Inside the starboard side plate of an underwater vehicle, something has to back the screws of a thruster arm and link the plate to a brace that runs to the hull clamp.

Datum: the plate's inner face, at the arm's centreline, level with the brace's top face. x runs inboard, y aft, z up.
- Arm screws: four M3 through the plate at y = ±10, z = 12 and 32, heads inside on 9 mm washers.
- Brace: one M3 from below at x = 13, y = -58, on the plane z = 0.
- The clamp's ear ends at x = 29.
- A frame bracket fills the space forward of y = -21 above z = 33.
- Keep a 7 mm cable hole at y = 0, z = -7.5 open.

Lifting the vehicle by that thruster puts up to 70 N along x into the brace. Fresh water; two a year.

Four screws in an upright plate and one in a level brace ask for an angle piece. It is printed in ASA, which weighs little in water, lying on its shelf.

The upright leg is 40 wide, 42 high and 4 thick. It lies flat on the side plate and spreads the load of the four heads. It starts at y = -20, just clear of the frame bracket.

The shelf runs forward to the brace's screw, 86 long and 4 thick. The 70 N acts 38 mm ahead of the leg, so it bends the shelf in its own plane: 70 x 38 = 2,660 N mm. At 27 wide the section modulus is 4 x 27² / 6 = 486 mm³, and the stress 5.5 MPa, along the layers. That width also stops 2 mm short of the clamp's ear. The cable hole stays open below the shelf.

CAD program (build123d, mm):

```python
"""Starboard mount. x = 0 is the vehicle's middle; the brief's datum lies at (-100, -56, 0), and the axes point the same ways."""

from build123d import *

STARBOARD = -1
M3_CLEAR = 3.4
FRAME_W = 200
PITCH = 20
HULL_Z = 105
EAR_T = 6
SHELF_X, SHELF_FRONT, SHELF_T, SHELF_SCREW, SHELF_R = 73, -122, 4, (87, -114), 6
SHELF_Z = HULL_Z - EAR_T
ARM_W = 40
FOOT_HOLE_Z = 41
HEAVE_Y, HEAVE_Z = -56, 80


def square(x, y, across=PITCH, along=PITCH):
    """Four holes round a centre."""
    return [(x + i * across / 2, y + k * along / 2) for i in (-1, 1) for k in (-1, 1)]


side = STARBOARD

wall, rear = FRAME_W / 2, HEAVE_Y + ARM_W / 2
with BuildPart() as mount:
    with BuildSketch() as shelf:
        Polygon((SHELF_X, SHELF_FRONT), (wall, SHELF_FRONT), (wall, rear), (SHELF_X, rear), align=None)
        fillet(shelf.vertices().group_by(Axis.Y)[0], SHELF_R)
        with Locations(SHELF_SCREW):
            Circle(M3_CLEAR / 2, mode=Mode.SUBTRACT)
    extrude(amount=SHELF_T)
    with BuildSketch(Plane.YZ.offset(wall)) as leg:
        with Locations((HEAVE_Y, 0)):
            Rectangle(ARM_W, HEAVE_Z + FOOT_HOLE_Z + PITCH - SHELF_Z, align=(Align.CENTER, Align.MIN))
        fillet(leg.vertices().group_by(Axis.Y)[-1], SHELF_R)
        with Locations(*square(HEAVE_Y, HEAVE_Z + FOOT_HOLE_Z - SHELF_Z)):
            Circle(M3_CLEAR / 2, mode=Mode.SUBTRACT)
    extrude(amount=-SHELF_T)
    if side == STARBOARD:
        mirror(about=Plane.YZ, mode=Mode.REPLACE)

result = mount.part
```
